- Carries a robot's wheel, overhung, and drives it with up to 0.078 N m at 90 rpm.
- Datum: z along the axis toward the wheel, mm.
- Plain bearings in a plastic case: a 3.7 bore from z -8 to -4.05 and a 5.6 bore from z 7.6 to 10.4.
- An idling gear, bore 3.7, runs on it from z -4 to 4.7.
- A brass gear, bore 4, sits from z 5.2 to 7.5 and must be fixed to it. It goes on from the inner end.
- The wheel's hub starts at z 11 and fits a 5.4 round with two flats 3.7 apart, 8.5 long. Its mid-plane is at z 29.
- Wheel load 4.5 N; 25 N along the axis when a wheel is pulled off.
- Greased, indoors. 4,000 a year.

I step the shaft up in one direction, 3.5, 4.02 and 5.4 mm, so that all three diameters are turned in one holding and run true to each other. Free-cutting steel suits that and is strong enough. Both running diameters have 0.2 mm of play in their bores.

The brass gear's seat is 0.02 mm over its bore and carries a straight knurl, which takes the torque and the 25 N pull. The shoulder at z 7.5 sets the gear's place. Two flats are milled from z 11 to the end at 19.5, and the outer end is chamfered to lead the hub on.

The wheel's 4.5 N acts 20 mm outside the middle of the outer bearing, a moment of 90 N mm. The thin journal begins just inboard, where 67 N mm is left. In a 3.5 mm round that is 16 MPa. The inner end stops at z -7.7, 0.3 mm above the bottom of its bearing.

The model, in build123d:

```python
"""Output shaft. The gear's seat carries a straight knurl."""

from build123d import *

JOURNAL_D = 3.5
OUTPUT_Z = (5.2, 7.5)
SHAFT_D, SHAFT_FLATS, FLATS_FROM, SHAFT_END = 5.4, 3.7, 11, 19.5  # the wheel shaft of a TT gearmotor
SHAFT_FOOT, GEAR_SEAT_D, GEAR_PRESS = -7.7, 4, 0.02  # the gear's seat is knurled


def span(x0, x1, y0, y1, z0, z1, mode=Mode.ADD):
    """A block between six faces."""
    with Locations((x0, y0, z0)):
        Box(x1 - x0, y1 - y0, z1 - z0, align=Align.MIN, mode=mode)


def section(points):
    """A half section in radius and height, to be revolved about Z."""
    with BuildSketch(Plane.XZ) as sketch:
        Polygon(*points, align=None)
    return sketch.sketch


journal, seat, body = JOURNAL_D / 2, (GEAR_SEAT_D + GEAR_PRESS) / 2, SHAFT_D / 2
with BuildPart() as shaft:
    revolve(section([(0, SHAFT_FOOT), (journal - 0.3, SHAFT_FOOT), (journal, SHAFT_FOOT + 0.3), (journal, OUTPUT_Z[0]), (seat, OUTPUT_Z[0] + 0.3),
                     (seat, OUTPUT_Z[1]), (body, OUTPUT_Z[1]), (body, SHAFT_END - 0.4), (body - 0.4, SHAFT_END), (0, SHAFT_END)]), Axis.Z)
    span(-body, body, SHAFT_FLATS / 2, body, FLATS_FROM, SHAFT_END, Mode.SUBTRACT)
    span(-body, body, -body, -SHAFT_FLATS / 2, FLATS_FROM, SHAFT_END, Mode.SUBTRACT)

result = shaft.part
```
